Design one of the levers that let a padlock's bolt move only for the right key. Datum: its pivot, a fixed 2.5 mm pin; x right, y up.

The lever lies in a gap 0.85 mm high. At rest a spring presses it down on a 3.8 mm barrel centred at (11.5, −10). The key turns about the same centre; its step for this lever is 4.8 mm high and 2 mm thick, and sits 0.05 mm low under the spring. The bolt carries a stump 1.4 mm wide and 2.0 high, which slides along y = 0 from x = 11.0 (locked) to 14.5 (open) while the key passes. At rest the lever must block it at both ends. A step that is 0.5 mm wrong must block it too, and the unsprung bolt should creep little.

The spring's 0.4 mm wire loops round the pivot at 4 mm radius, and its tail lies along y = −4 up to x = 4; the lever must grip it. A fixed plate stands at x = 18. 300,000 a year.

The step's corner sweeps √(4.8² + 1²) = 4.90 mm. Less the 0.05 of sag and the barrel's 1.9, it raises the lever 2.95 mm at 15.2 mm from the pivot, or 11.1°. The gate is cut at that angle.

The belly is an arc of 4.85 mm radius about the key's centre when lifted, so the lever stands still while the stump crosses. The gate is 2.3 mm high, which allows about 0.6° either way; a 0.5 mm error gives 1.9°.

A pocket on each side of the 1.25 mm long gate traps the stump, with 0.4 mm to spare at mid-height when locked and 0.3 when open. Above the gate the first pocket narrows, to cut the creep.

I use 0.8 mm half-hard brass, which runs on a steel pin without rusting. A follow die makes it. A lip below the hub is staked over the wire along 2.5 mm. The outer radius of 17.4 mm clears the fixed plate.

The part in CadQuery (millimetres):

```python
"""Lever C."""

from math import asin, cos, degrees, hypot, radians, sin
import cadquery as cq

KEY_Y = -9.5  # the key's axis; this, STUMP_X, STUMP_Y and LEVER_PIN are measured from the lock's centre, but the lever is drawn about its pivot
LEVER_T = 0.8
CODE = (4.8, 6.8, 3.8, 2.8, 3.8, 5.8)  # the key's lever steps from its axis, tip first
PIN_D = 2.5
PIN_PLAY = 0.15
THROW = 3.5
STUMP_X = -0.5
STUMP_Y = 0.5
STUMP_MID = (STUMP_X + THROW / 2, STUMP_Y)
LEVER_PIN = (-11.5, STUMP_Y)
LEVER_R, HUB_R = 17.4, 2.7
GATE, FENCE, POCKET_W = 2.3, 1.25, 2.2  # at each end the stump is about 0.4 past the fence; key and bolt lose 0.2 of that in their play
POCKET_SHIFT = 0.8  # of the second pocket's arc, so that a long fence is wider at its root
TAPER_SHIFT, TAPER_ANGLE = 1.6, 17  # of the arc that narrows the first pocket high above the gate, so that the locked bolt creeps less
OVERLIFT, DWELL = 3.5, (31, 41)  # degrees; DWELL: the belly's arc toward the pivot and away from it
KEY_SAG = 0.05  # half the key's play: the springs push it back, so the bellies are set out that much nearer
KEY_SPAN = cq.Vector(0, KEY_Y) - cq.Vector(*LEVER_PIN)
WIRE_D = 0.4
LOOP_R = 4
SLIT_FROM, SLIT_TO, LIP_W = 1.5, 4, 1.2
BARREL_D = 3.8
KEY_T = 2


def swept(step):
    """The radius that the corners of a key's step sweep."""
    return hypot(step, KEY_T / 2)


def lift_of(step):
    """Degrees that a step raises its lever from the key guide's barrel, on which all levers rest."""
    return 2 * degrees(asin((swept(step) - KEY_SAG - BARREL_D / 2) / (2 * KEY_SPAN.Length)))


def turned(v, angle):
    """The point v, turned about the pivot."""
    c, s = cos(radians(angle)), sin(radians(angle))
    return cq.Vector(v.x * c - v.y * s, v.x * s + v.y * c)


def polar(r, angle):
    return turned(cq.Vector(r, 0), angle)


def disc(r, center=cq.Vector(0, 0)):
    return cq.Workplane("XY").moveTo(center.x, center.y).circle(r).extrude(LEVER_T)


def make_lever(step):
    """The lever for one step of the key, at rest, staked shut over its spring.
    Belly and gate are set out as lifted, and turned back."""
    r, lift, fence = swept(step) - KEY_SAG, lift_of(step), STUMP_MID[0] - LEVER_PIN[0]
    left, crown, right = (turned(KEY_SPAN + polar(r, 90 + a), -lift) for a in (DWELL[0], 0, -DWELL[1]))
    ramp, roof = right + polar(7, -lift), WIRE_D / 2 - LOOP_R

    first_pocket = disc(fence - FENCE / 2).intersect(
        disc(fence - FENCE / 2, polar(TAPER_SHIFT, TAPER_ANGLE - lift - 90))
    )
    floor = [turned(cq.Vector(x, -GATE / 2), -lift - OVERLIFT) for x in (0, LEVER_R)]
    sector = (
        cq.Workplane("XY")
        .polyline([(0, GATE / 2), *[(p.x, p.y) for p in floor], (LEVER_R, GATE / 2)])
        .close()
        .extrude(LEVER_T)
    )
    gate = (
        cq.Workplane("XY")
        .box(FENCE + POCKET_W, GATE, LEVER_T, centered=(True, True, False))
        .translate((fence, 0, 0))
        .rotate((0, 0, 0), (0, 0, 1), -lift)
    )
    window = (
        disc(fence + FENCE / 2 + POCKET_W)
        .cut(disc(fence + FENCE / 2, polar(POCKET_SHIFT, 90 - lift)))
        .union(first_pocket)
        .cut(disc(fence - FENCE / 2 - POCKET_W))
        .intersect(sector)
        .union(gate)
    )

    outline = (
        cq.Workplane("XY")
        .moveTo(right.x, right.y)
        .lineTo(ramp.x, ramp.y)
        .lineTo(ramp.x, HUB_R)
        .lineTo(0, HUB_R)
        .threePointArc((-HUB_R, 0), (0, -HUB_R))
        .lineTo(SLIT_FROM, roof)
        .lineTo(SLIT_FROM, roof - LIP_W)
        .lineTo(SLIT_TO + 1.5, roof - LIP_W)
        .lineTo(left.x, left.y)
        .threePointArc((crown.x, crown.y), (right.x, right.y))
        .close()
        .extrude(LEVER_T)
        .intersect(disc(LEVER_R))
    )
    lever = (
        outline.edges("|Z")
        .filter(lambda e: abs(hypot(e.Center().x, e.Center().y) - LEVER_R) < 1e-3 and abs(e.Center().y) > 1)
        .fillet(LEVER_T / 2)
        .edges(cq.selectors.NearestToPointSelector((left.x, left.y, LEVER_T / 2)))
        .fillet(LEVER_T / 2)
    )
    wire = cq.Workplane("YZ").center(-LOOP_R, LEVER_T / 2).circle(WIRE_D / 2).extrude(SLIT_TO)
    return lever.cut(disc((PIN_D + PIN_PLAY) / 2)).cut(window).cut(wire)


result = make_lever(CODE[0])
```
